We need the bottom plate of a bedside lamp, 20,000 a year; heights are from the table, x and y from the centre line, y to the rear. Beneath it sticks a pad 52 mm square and 1 mm thick, with a window 14 mm wide, from y = -1 to 22.9 mm, at a reset switch; above, a cloth-covered collar rests at 3.3 mm, with 7.9 mm recesses on a 40 mm square, their floors at 4.8 mm, where 2.6 mm screws pass upward, and both the collar and a floor above it (top at 12 mm) have a 3.4 mm hole at (-10, -23.5) to prevent wrong assembly. A circuit board 28.4 mm wide spans y = 13.6 to 27.8, underside at 4.1 mm, with 1.7 mm screw heads at (±10.5, 17) and a 1.5 N switch at y = 15.9, its tip at 2.5 mm and its travel 0.15 mm, to be worked by a finger from below; the lamp takes a 30 N press, and a wrenched plug pushes the board down.

One ABS injection moulding can be plate, locator and push button at once. The plate is 56 mm square, with a 0.5 mm recess for the pad and a 54 mm neck that leaves a 0.5 mm shadow gap under the collar.

Four 7.5 mm bosses rise to 4.8 mm and carry the press. Their counterbores leave 1.5 mm under the screw heads and keep the heads above the pad. A 3 mm post at (-10, -23.5) reaches 15 mm, so a collar or floor turned a quarter won't go on. Turned half round, they let the post through their opening for the circuit board, and it is the board that stops them.

The reset key is a tongue 6 mm wide, 1.1 mm thick and 18.3 mm long, cut free on three sides. It idles 0.4 mm, then presses the switch. Bending it 0.55 mm takes 0.6 N, so the finger needs about 2 N. Its head ends level with the plate's rim.

Under the front of the board the plate is lowered to 2.1 mm, as the screw heads need 1.7 mm. Four studs stop 0.2 mm below the board and catch it when the plug is wrenched.

The model, in CadQuery:

```python
"""Base plate."""

import math
import cadquery as cq

WALL = 2  # height of the cut above BASE_FLOOR_Z, well past the plate's top
DRAFT = 1
BORE_DRAFT = 0.6
PLAY = 0.2  # a side, between mouldings
LEAD_IN = 0.4
COLLAR_Z = 3.3
BASE_W = 56
BASE_CORNER = 10
BASE_EDGE = 0.5
BASE_Z = 0.5
BASE_TOP_Z = 2.8
BASE_NECK = 54  # in the shadow gap
BASE_FLOOR_Z = 2.1  # under the port board, and the top of the reset key's tongue
PAD_W, PAD_T = 52, 1
FOOT_SCREWS = 40  # square pattern
FOOT_SEAT_Z, FOOT_BOSS_Z = 3.3, 4.8
FOOT_HEAD_ROOM = 5.4
FOOT_BOSS = 7.5
FOOT_KEY_AT, FOOT_KEY, FOOT_KEY_Z = (-10, -23.5), 3, 15  # a post that passes the holes in the collar and in the floor above it
PORT_W = 28.4
PORT_TOP_Z = 5.1
BAY_W = PORT_W + 3 * PLAY
PORT_STOP_Y = 12.2
PORT_PROPS, PORT_PROP = [(-8, 25.5), (8, 25.5), (-6, 15), (6, 15)], 2.4  # studs of the base plate under both ends of the board
SADDLE_Y = 21.5
KEY_Y, KEY_W, KEY_HEAD, KEY_SLIT = 15.9, 6, 4.4, 1
KEY_T = BASE_FLOOR_Z - PAD_T
THIN_BOARD = 1
LONG_CLEAR = 2.9


def slope(degrees):
    return math.tan(math.radians(degrees))


def corners(width, depth):
    return [(sx * width / 2, sy * depth / 2) for sy in (-1, 1) for sx in (-1, 1)]


FOOT_SPOTS = corners(FOOT_SCREWS, FOOT_SCREWS)
PORT_UNDER_Z = PORT_TOP_Z - THIN_BOARD
KEY_TIP_Y = KEY_Y + KEY_HEAD / 2 + PLAY


def tub(width, depth, corner, rim_z, end_z, draft):
    """A drafted block with round corners that narrows from its rim to its end."""
    outline = cq.Sketch().rect(width, depth).vertices().fillet(corner)
    return (
        cq.Workplane("XY", origin=(0, 0, rim_z))
        .placeSketch(outline)
        .extrude(end_z - rim_z, taper=draft)
    )


def pins(spots, d, root_z, tip_z, draft=DRAFT, lead=0):
    """Drafted bosses or cores of holes, d across at the root. lead chamfers the tip."""
    length = abs(tip_z - root_z)
    root, tip = d / 2, d / 2 - length * slope(draft)
    flank = [(root, root_z)]
    if lead:
        flank += [(tip, tip_z - math.copysign(lead, tip_z - root_z)), (tip - lead, tip_z)]
    else:
        flank += [(tip, tip_z)]
    pin = (
        cq.Workplane("XZ")
        .polyline([(0, root_z), *flank, (0, tip_z)])
        .close()
        .revolve(360, (0, 0, 0), (0, 1, 0))
        .val()
    )
    return cq.Workplane("XY").pushPoints(spots).eachpoint(lambda loc: pin.moved(loc))


def tongue(width, length, z, height):
    """A block that runs from the middle of the plate towards +y."""
    return cq.Workplane("XY", origin=(0, 0, z)).box(width, length, height, centered=(True, False, False))


base = tub(BASE_W, BASE_W, BASE_CORNER, BASE_TOP_Z, BASE_Z, DRAFT).faces("<Z").edges().fillet(BASE_EDGE)
base = base.union(tub(BASE_NECK, BASE_NECK, BASE_CORNER - (BASE_W - BASE_NECK) / 2, BASE_TOP_Z, COLLAR_Z, DRAFT))

# Recess for the pad
base = base.cut(
    tub(PAD_W + 2 * PLAY, PAD_W + 2 * PLAY, BASE_CORNER - (BASE_W - PAD_W) / 2 + PLAY, BASE_Z, PAD_T, DRAFT)
)

# Under the port board: room for its leads, its screws' heads and the key, and studs that take a wrench on the plug
bay = (
    tongue(BAY_W, SADDLE_Y - PORT_STOP_Y, BASE_FLOOR_Z, WALL)
    .edges("|Z")
    .fillet(2)
    .translate((0, PORT_STOP_Y, 0))
)
base = base.cut(bay.union(tongue(KEY_W + 2 * KEY_SLIT, KEY_TIP_Y, BASE_FLOOR_Z, WALL)))
base = base.union(pins(PORT_PROPS, PORT_PROP, BASE_FLOOR_Z, PORT_UNDER_Z - PLAY))

# The reset key: a thin tongue, cut free on three sides, with its head no lower than the rim
slit = tongue(KEY_W + 2 * KEY_SLIT, KEY_TIP_Y + KEY_SLIT, PAD_T, KEY_T).cut(tongue(KEY_W, KEY_TIP_Y, PAD_T, KEY_T))
base = base.cut(slit)
base = base.union(pins([(0, KEY_Y)], KEY_HEAD, PAD_T, BASE_Z, lead=LEAD_IN / 2))
base = (
    base.union(pins([FOOT_KEY_AT], FOOT_KEY, COLLAR_Z, FOOT_KEY_Z, BORE_DRAFT, lead=LEAD_IN))
    .edges(cq.selectors.NearestToPointSelector((*FOOT_KEY_AT, COLLAR_Z)))
    .fillet(LEAD_IN)
)

# Counterbored bosses for the long screws
base = base.union(pins(FOOT_SPOTS, FOOT_BOSS, COLLAR_Z, FOOT_BOSS_Z, lead=LEAD_IN / 2))
base = base.cut(pins(FOOT_SPOTS, FOOT_HEAD_ROOM, PAD_T, FOOT_SEAT_Z))
base = base.cut(pins(FOOT_SPOTS, LONG_CLEAR, FOOT_SEAT_Z, FOOT_BOSS_Z, 0))

result = base
```
